Design the journal for the ends of the rod that rocks a dinosaur's whole body. The same pin serves at both ends: in a crank disc 18 mm thick and in a frame plate 15 mm thick.

Each has a reamed 20 H7 hole, and its face is the datum. The rod end's ball has a 16 mm bore and is 21 mm wide, and its middle must stand 18.5 mm out from that face at both ends. The ball must not creep on the pin, and the rod must come off for service while the pin stays.

In normal running the rod carries about 1.9 kN, and the crank's pull turns round the pin six times a minute. When the clutch slips it is 8.6 kN. Under foam, outdoors. 40 pieces a year.

An M16 bolt in a tapped hole would be cheaper, but 8.6 kN at 18.5 mm is 160 N m. On a 13.5 mm thread root that is about 660 MPa, too much. A plain spigot has no thread at the face.

I turn the pin from 42CrMo4 and zinc-plate it. The spigot is 20.08 mm, for a press fit, and 15 mm long, the thickness of the thinner seat. Its first millimetre tapers to start it straight. A 24 mm collar, 8 mm thick, stops it at the face and sets the ball's middle at 18.5 mm.

The 16 mm journal is 20.5 mm long, half a millimetre short of the ball. A washer on an M8 screw in the pin's end therefore clamps the ball and not the pin. The journal's root is the weakest place: 8.6 kN x 10.5 mm gives about 230 MPa when the clutch slips, and 51 MPa in running.

The model, in build123d:

```python
"""Rod pin."""

from collections import namedtuple
from build123d import *

ROD_PIN = (20, 15, 24, 0.08)
ROD_PIN_SCREW = (8, 20)
ROD_PIN_LEAD = 0.5  # the spigot's end tapers by this much a side over its first millimetre
END_PLAY = 0.5
End = namedtuple("End", "wide eye head ball reach thread neck flats crank_bolt grams")  # rod ends ISO 12240-4, series K
ROD_ENDS = {8: End(12, 9, 22, 15.88, 36, 16, 12.5, 14, 25, (32, 10)), 16: End(21, 15, 38, 28.58, 64, 28, 22, 22, 45, (156, 53))}
Hexagon = namedtuple("Hexagon", "pitch flats head thin nut insert washer")  # ISO 4017, 4035, 4032, 10511, 7089
HEXAGONS = {3: Hexagon(0.5, 5.5, 2, 1.8, 2.4, 0.9, (3.2, 7, 0.5)), 6: Hexagon(1, 10, 4, 3.2, 5.2, 1.8, (6.4, 12, 1.6)), 8: Hexagon(1.25, 13, 5.3, 4, 6.8, 2.4, (8.4, 16, 1.6)), 10: Hexagon(1.5, 16, 6.4, 5, 8.4, 3, (10.5, 20, 2)), 12: Hexagon(1.75, 18, 7.5, 6, 10.8, 3.6, (13, 24, 2.5)), 14: Hexagon(2, 21, 8.8, 7, 12.8, 4.2, (15, 28, 2.5)), 16: Hexagon(2, 24, 10, 8, 14.8, 4.8, (17, 30, 3))}
Frame = namedtuple("Frame", "centres half deep motor motor_length shaft key pilot circle screw gap hub disc throws pin torque")  # torque: N m that the gearing bears all day
LARGE = Frame(63, 72, 105, 100, 240, 28, (8, 17, 17.3), 80, 95, 8, 4, (52, 22), (124, 18), (40,), 16, 230)


def turned(profile):
    """A piece turned about z from its half section (radius, z)."""
    with BuildPart() as piece:
        with BuildSketch(Plane.XZ):
            Polygon(*profile, align=None)
        revolve(axis=Axis.Z)
    return piece.part


def rod_pin_profile():
    """A spigot to press in, a collar, and a journal (h7) just short of the ball's width."""
    (spigot, long, collar, tight), journal = ROD_PIN, LARGE.pin / 2
    seat, shoulder = (spigot + tight) / 2, HEXAGONS[LARGE.pin].thin
    end = shoulder + ROD_ENDS[LARGE.pin].wide - END_PLAY
    return [(0, -long), (seat - ROD_PIN_LEAD, -long), (seat, 1 - long), (seat, 0), (collar / 2, 0), (collar / 2, shoulder), (journal, shoulder), (journal, end - 1), (journal - 1, end), (0, end)]


(d, length), profile = ROD_PIN_SCREW, rod_pin_profile()
with BuildPart() as pin:
    add(turned(profile))
    with Locations((0, 0, profile[-1][1])):
        Hole(d / 2, length)
        Hole(round(d - HEXAGONS[d].pitch, 1) / 2, length + d / 4)

result = pin.part
```
